The fixed base of a 10 kg robot arm bolts to a riser with four M10 on a 170 mm square and 6 mm pins at x, y = ±(68, 94), and bears 395 N m of twist and 1,000 N m of tilt. With z up from the foot, a reducer (115 mm pilot, twelve M5 on a 132 mm circle) seats at z = 210 and an 80 mm square motor, its corners rounded to 10 mm, hangs inside at x = 52; a connector box joins at x = -145 (M4 at y, z = ±64, 186 and ±54, 33), a crash stop with a 22 by 56 mm foot at x = -120, z = 202 (M8 at y = ±17.5) that passes on up to 15 kN sideways, and a hose bracket at x = -118, z = 216 (M5 at y = ±35). The cabinet's earth lead screws to the foot (M5 at x, y = 64, -96, on a seat at z = 18), and the arm's bonding wires inside the neck (M4 at y, z = -14, 36, on a seat at x = -137). The underside needs a sunk cover, coolant running in under the turning column must drain, and 300 are made a year.

The base is a closed drum with a neck to the connector box, which calls for a cored casting. For 300 a year I sand cast it in A356 and mill the joints.

The drum is 206 mm across with 7 mm walls. Tilt stresses the plain drum by only 1,000,000 / 210,600 = 5 MPa, and a crash, with 15 kN at 120 mm, shears it by 1,800,000 / 435,400 = 4 MPa, so pouring sets the wall and not strength. The motor's corners reach 97 mm from the axis, but the bore's radius is 96. The core is widened there, to clear them by 2.5 mm: with only 1.3 mm they could touch, as a sand-cast wall can be further out of place than that. The room then reaches 99.8 mm from the axis, where the round drum would keep only 103 - 99.8 = 3.2 mm. So its outside swells by 2 mm at each corner, which leaves 105 - 99.8 = 5.2 mm. Between the corners it stays round and within x = 103, behind the foot's locating edge, which is milled at x = 103.3.

A 14 mm deck carries the reducer's pilot and threads. Around its seat runs a trough 6 mm lower, with a 5 mm drain through the wall, so water collects away from the reducer.

The foot is 208 mm square and 18 mm thick under the bolts. Its 184 mm opening supports the core and later lets the drive in from below. A 7 mm recess around it takes the cover.

The part in CadQuery (millimetres):

```python
"""Base."""

import math
import cadquery as cq

NECK_ROWS = [  # the base's neck and the connector box
    (-195, 79, 20, 203, 15, 55, 7, 2, 0.5, 0.3),
    (-145, 86, 16, 206, 19, 60, 8, 2, 0.5, 0.3),
    (-45, 79, 16, 206, 27, 70, 8, 2, 0.5, 0.3),
]
BLEND = 4  # how far a corner's blend runs into each facet
DRAFT = 1.5
STOCK = 2  # left on cast faces that are machined
CAST_ROOM = 2.5  # between a drive and a wall that stays as cast
PITCH = {3: 0.5, 4: 0.7, 5: 0.8, 6: 1, 8: 1.25, 10: 1.5, 12: 1.75}
CLEAR = {3: 3.4, 4: 4.5, 5: 5.5, 6: 6.6, 8: 9, 10: 11, 12: 13.5}
LARGE_MOTOR_SIDE = 80
A1_UNIT_CIRCLE, A1_UNIT_SCREWS, A1_UNIT_REAR_D = 132, 12, 115
A1_MODULE, A1_WHEEL, A1_PINION = 1, 58, 46
A1_MOTOR_OFF = A1_MODULE * (A1_WHEEL + A1_PINION) / 2
FOOT, FOOT_T, FOOT_BOLTS, FOOT_PINS, FOOT_EDGE = 208, 18, 170, [(-68, -94), (68, 94)], 103.3
DRUM_D, BASE_WALL, DRUM_MOUTH, BASE_H, A1_SEAT, BASE_DECK = 206, 7, 184, 223, 210, 14
DECK_TROUGH_Z, DECK_DRAIN = A1_SEAT - 6, 5  # water that gets in under the column leaves on the +Y side
BOTTOM_Z = 7
BOTTOM_SCREWS = 143
BOX_X = -145
BOX_SCREWS = [(-64, 186), (64, 186), (-54, 33), (54, 33)]
A1_PAD_Z = 216
A1_STOP_X = -120
A1_STOP = (22, 10, 38)
A1_STOP_FOOT = (56, 8)
A1_STOP_SCREWS = [(0, -17.5), (0, 17.5)]
A1_STOP_Z = 202
FOOT_EARTH = (64, -96)
BASE_EARTH = (-14, 36)
BASE_EARTH_X = -137
BRACKET_SCREWS = [(-118, -35), (-118, 35)]
PLANES = {"X": ("YZ", 1), "Y": ("XZ", -1), "Z": ("XY", 1)}  # sketch plane, and the way its normal runs along the axis


def bolt_circle(d, count):
    angles = [math.radians((k + 0.5) * 360 / count) for k in range(count)]
    return [(d / 2 * math.cos(a), d / 2 * math.sin(a)) for a in angles]


def four(a, b):
    return [(i * a / 2, j * b / 2) for i, j in ((-1, -1), (1, -1), (1, 1), (-1, 1))]


def oblong(u0, u1, v0, v1, r=0):
    return [(u0, v0, r), (u1, v0, r), (u1, v1, r), (u0, v1, r)]


def outline(path, corners):
    """A closed wire through corners (u, v) or (u, v, radius)."""
    points = [cq.Vector(c[0], c[1]) for c in corners]
    last = None
    for k, corner in enumerate(corners):
        p, r = points[k], corner[2] if len(corner) > 2 else 0
        start = end = p
        if r:
            a = (points[k - 1] - p).normalized()
            b = (points[(k + 1) % len(points)] - p).normalized()
            half = math.acos(max(-1, a.dot(b))) / 2
            start, end = p + a * (r / math.tan(half)), p + b * (r / math.tan(half))
            middle = p + (a + b).normalized() * (r / math.sin(half) - r)
        if last is None:
            path = path.moveTo(start.x, start.y)
        elif (start - last).Length > 1e-6:
            path = path.lineTo(start.x, start.y)
        if r:
            path = path.threePointArc((middle.x, middle.y), (end.x, end.y))
        last = end
    return path.close()


def prism(axis, corners, a, b):
    plane, way = PLANES[axis]
    return outline(cq.Workplane(plane).workplane(offset=way * a), corners).extrude(way * (b - a))


def drilled(axis, points, d, top, floor):
    plane, way = PLANES[axis]
    return cq.Workplane(plane).workplane(offset=way * top).pushPoints(points).circle(d / 2).extrude(way * (floor - top))


def tapped(axis, points, d, top, floor):
    """Threads at their full diameter, with the core drilled two pitches further."""
    further = math.copysign(2 * PITCH[d], floor - top)
    return drilled(axis, points, d, top, floor).union(drilled(axis, points, d - PITCH[d], floor, floor + further))


def quarter(half, high, across, up, crown, side, bulge):
    """Bezier spans of a quarter section, from the parting round to the middle of the side."""
    top, flank = cq.Vector(half - across, high - crown), cq.Vector(half - side, high - up)
    out = cq.Vector(top.y - flank.y, flank.x - top.x).normalized()
    lean = min(top.x / 2 * math.tan(math.radians(1.2)), crown / 2)
    facets = [
        (cq.Vector(0, high), cq.Vector(top.x / 2, high - lean), top),
        (top, (top + flank) * 0.5 + out * (2 * bulge), flank),
        (flank, cq.Vector(half, flank.y / 2), cq.Vector(half, 0)),
    ]
    spans = []
    for k, (a, b, c) in enumerate(facets):
        trim = BLEND / ((c - a).Length + 2.5 * BLEND)
        s, t = trim * (k > 0), 1 - trim * (k < 2)
        span = [a * ((1 - u) * (1 - v)) + b * (u + v - 2 * u * v) + c * (u * v) for u, v in ((s, s), (s, t), (t, t))]
        if spans:
            before, last = spans[-1][-2:]
            reach = (span[0] - last).Length / 3
            spans.append([last, last + (last - before).normalized() * reach, span[0] + (span[0] - span[1]).normalized() * reach, span[0]])
        spans.append(span)
    return spans


def half_section(row, way):
    """The edges of a row's high (1) or low (-1) half."""
    x, half, low, high, across, at_low, at_high, *crowns = row
    mid = (low + at_low + high - at_high) / 2
    spans = quarter(half, high - mid if way > 0 else mid - low, across, at_high if way > 0 else at_low, *crowns)
    runs = [(-way, span[::-1]) for span in spans[::-1]] + [(way, span) for span in spans]
    return [cq.Edge.makeBezier([cq.Vector(x, hand * p.x, mid + way * p.y) for p in span]) for hand, span in runs]


def even(rows):
    """Rows at even steps, on curves through the given ones that never overshoot."""
    steps = [math.hypot(b[0] - a[0], max(abs(v - u) for u, v in zip(a[1:4], b[1:4]))) for a, b in zip(rows, rows[1:])]
    rates = [[(v - u) / h for u, v in zip(a, b)] for a, b, h in zip(rows, rows[1:], steps)]
    slopes = [rates[0], *([2 * p * q / (p + q) if p * q > 0 else 0 for p, q in zip(a, b)] for a, b in zip(rates, rates[1:])), rates[-1]]
    out, count = [], min(max(round(sum(steps) / 8), 6), 6 * len(steps), 50)
    for i in range(count):
        s, k = i * sum(steps) / (count - 1), 0
        while k < len(steps) - 1 and s > steps[k]:
            s, k = s - steps[k], k + 1
        t, h = s / steps[k], steps[k]
        out.append([(1 + 2 * t) * (1 - t) ** 2 * a + t * (1 - t) ** 2 * h * p + t * t * (3 - 2 * t) * b + t * t * (t - 1) * h * q
                    for a, b, p, q in zip(rows[k], rows[k + 1], slopes[k], slopes[k + 1])])
    return out


def inset(rows, wall):
    """The rows of the room that a wall leaves."""
    out = []
    for k, (x, half, low, high, across, at_low, at_high, *crowns) in enumerate(rows):
        a, b = rows[max(k - 1, 0)], rows[min(k + 1, len(rows) - 1)]
        steep = [wall * math.hypot(1, (b[i] - a[i]) / (b[0] - a[0]) * (0 < k < len(rows) - 1)) for i in (1, 2, 3)]
        slant = math.atan2((at_low + at_high) / 2, across)
        less = [wall * (1 - math.tan(t / 2)) for t in (slant, math.pi / 2 - slant, math.pi / 2 - slant)]
        bevels = [max(v - d, 0.7 * v) for v, d in zip((across, at_low, at_high), less)]
        out.append((x, half - steep[0], low + steep[1], high - steep[2], *bevels, *(c * (1 - wall / half) for c in crowns)))
    return out


def neck_skin(wall=0):
    """A smooth solid along X through the neck's rows, or the room inside its wall."""
    sections = [cq.Wire.assembleEdges(half_section(r, 1) + half_section(r, -1)) for r in even(inset(NECK_ROWS, wall))]
    return cq.Workplane(obj=cq.Solid.makeLoft(sections))


BOTTOM = [(99, 54, 12), (54, 99, 12), (-54, 99, 12), (-99, 54, 12), (-99, -54, 12), (-54, -99, 12), (54, -99, 12), (99, -54, 12)]
A1_BULGE = [(0, -48), (99.3, -48, 18), (100.5, 0), (99.3, 48, 18), (0, 48)]  # it keeps the drum's wall outside the A1 motor's corners, and leans so that the pattern draws


def base_blank():
    half = FOOT / 2
    foot = prism("X", [(-half - 1, -4), (half + 1, -4), (half + 1, FOOT_T + 1.5), (0, FOOT_T + 3.5), (-half - 1, FOOT_T + 1.5)], -120, 120)
    foot = foot.intersect(prism("Z", [(half + 1, 0), (half - 1, half, 14), (1 - half, half, 14), (-half - 1, 0), (1 - half, -half, 14), (half - 1, -half, 14)], -4, 30))
    neck = neck_skin().intersect(prism("Z", oblong(BOX_X - 4, 0, -100, 100), 0, 220))
    # pad of the A1 stop
    pad = prism("Z", [(-80, -45), (-80, 45), (-138, 45), (-139, 0), (-138, -45)], 200, A1_PAD_Z + 5)
    pad = pad.intersect(prism("X", [(-45, 200), (45, 200), (45, A1_PAD_Z + 1.5), (0, A1_PAD_Z + 2.5), (-45, A1_PAD_Z + 1.5)], -145, -80))
    return (
        foot
        .union(drilled("Z", [(0, 0)], DRUM_D, -4, BASE_H + 4))
        .union(prism("Z", A1_BULGE, -4, BASE_H + 4))
        .union(neck)
        .union(pad)
    )


def base_core():
    ceiling, bore, drive = A1_SEAT - BASE_DECK, DRUM_D / 2 - BASE_WALL, LARGE_MOTOR_SIDE / 2 + CAST_ROOM
    core = neck_skin(BASE_WALL).intersect(prism("Z", oblong(BOX_X - 10, -55, -100, 100), 26, ceiling - 2))
    for y, z in BOX_SCREWS:
        core = core.cut(prism("X", oblong(y - math.copysign(7, y), 2 * y, z - math.copysign(7, z - 100), 2 * z - 100, 6), BOX_X - 20, BOX_X + 16))
    core = core.cut(prism("X", oblong(BASE_EARTH[0] - 6, BASE_EARTH[0] + 6, 0, BASE_EARTH[1] + 6, 6), BASE_EARTH_X - STOCK, BASE_EARTH_X + 13))
    tip = A1_STOP_Z - 13
    high = ceiling - tip
    for x, y in A1_STOP_SCREWS:
        core = core.cut(cq.Workplane(obj=cq.Solid.makeCone(
            17 / 2, 17 / 2 + high * math.tan(math.radians(DRAFT)), high, cq.Vector(A1_STOP_X + x, y, tip))))
    drum = outline(cq.Workplane("XZ"), [
        (0, -10), (DRUM_MOUTH / 2, -10), (DRUM_MOUTH / 2, 11), (bore, FOOT_T, 5), (bore, ceiling, 5),
        (A1_UNIT_REAR_D / 2 - STOCK, ceiling), (A1_UNIT_REAR_D / 2 - STOCK, A1_SEAT + STOCK),
        (78, A1_SEAT + STOCK), (81, DECK_TROUGH_Z, 3), (96, DECK_TROUGH_Z, 3), (96, BASE_H + 10), (0, BASE_H + 10),
    ]).revolve(360, (0, 0, 0), (0, 1, 0))
    # room for the A1 drive's corners
    room = prism("Z", oblong(0, A1_MOTOR_OFF + drive, -drive, drive, LARGE_MOTOR_SIDE / 8 + CAST_ROOM), 35, ceiling - 12)
    return core.union(drum).union(room)


base = base_blank().cut(base_core())

# Foot, recess of the bottom plate and locating edge
base = (
    base
    .cut(prism("Z", oblong(-106, 106, -106, 106), -5, 0))
    .cut(prism("Z", BOTTOM, 0, BOTTOM_Z))
    .cut(prism("Z", oblong(FOOT_EDGE, FOOT_EDGE + 22, -110, 110, 11), 0, FOOT_T + 5))
)

# Foot bolts, foot pins and bottom plate
base = (
    base
    .cut(drilled("Z", four(FOOT_BOLTS, FOOT_BOLTS), CLEAR[10], 0, FOOT_T + 4))
    .cut(drilled("Z", FOOT_PINS, 6, 0, FOOT_T + 4))
    .cut(drilled("Z", FOOT_PINS, 5.8, FOOT_T + 4, FOOT_T + 5))
    .cut(tapped("Z", four(BOTTOM_SCREWS, BOTTOM_SCREWS), 4, BOTTOM_Z, BOTTOM_Z + 7.5))
)

# Rim, seat and pilot of the A1 unit
base = (
    base
    .cut(prism("Z", oblong(-105, 105, -105, 105), BASE_H + 5, BASE_H))
    .cut(drilled("Z", [(0, 0)], 160, A1_SEAT + 3, A1_SEAT))
    .cut(drilled("Z", [(0, 0)], A1_UNIT_REAR_D, A1_SEAT, A1_SEAT - BASE_DECK - 1))
    .cut(cq.Workplane(obj=cq.Solid.makeCone(A1_UNIT_REAR_D / 2, A1_UNIT_REAR_D / 2 + 0.5, 0.5, cq.Vector(0, 0, A1_SEAT - 0.5))))
)

# Pad of the A1 stop
base = base.cut(prism("Z", oblong(-152, -105, -60, 60, 11), A1_PAD_Z + 3, A1_PAD_Z))

# Bolt seats
for hand in (1, -1):
    for way in (1, -1):
        base = base.cut(prism("Y", oblong(way * 69, way * 115, FOOT_T, FOOT_T + 13, 6.5), hand * (FOOT / 2 + 1), hand * 74))

# A1 unit
base = base.cut(tapped("Z", bolt_circle(A1_UNIT_CIRCLE, A1_UNIT_SCREWS), 5, A1_SEAT, A1_SEAT - BASE_DECK - 2))

# Pocket and screws of the A1 stop
stop_x, stop_y = A1_STOP[0] / 2 + 0.05, A1_STOP_FOOT[0] / 2 + 0.05
base = (
    base
    .cut(prism("Z", oblong(A1_STOP_X - stop_x, A1_STOP_X + stop_x, -stop_y, stop_y, 5.55), A1_PAD_Z, A1_STOP_Z))
    .cut(tapped("Z", [(A1_STOP_X + x, y) for x, y in A1_STOP_SCREWS], 8, A1_STOP_Z, A1_STOP_Z - 17))
)

# Seat of the earth lug, and its screw
base = (
    base
    .cut(prism("Y", oblong(FOOT_EARTH[0] - 13, FOOT_EARTH[0] + 22, FOOT_T, FOOT_T + 13, 6.5), -FOOT / 2 - 1, FOOT_EARTH[1] + 6))
    .cut(tapped("Z", [FOOT_EARTH], 5, 0, FOOT_T + 4))
)

# Ring bracket
base = base.cut(tapped("Z", BRACKET_SCREWS, 5, A1_PAD_Z, A1_PAD_Z - 10))

# Joint of the connector box
base = (
    base
    .cut(prism("X", oblong(-90, 90, 12, 210), BOX_X - 5, BOX_X))
    .cut(tapped("X", BOX_SCREWS, 4, BOX_X, BOX_X + 10))
)

# A bare seat for ring terminals, and its thread
base = (
    base
    .cut(drilled("X", [BASE_EARTH], 16, BASE_EARTH_X - STOCK - 1, BASE_EARTH_X))
    .cut(tapped("X", [BASE_EARTH], 4, BASE_EARTH_X, BASE_EARTH_X + 8.5))
)

# Drain of the deck
base = base.cut(drilled("Y", [(0, DECK_TROUGH_Z + DECK_DRAIN / 2 + 0.5)], DECK_DRAIN, DRUM_D / 2, DRUM_D / 2 - BASE_WALL - 4))

result = base
```
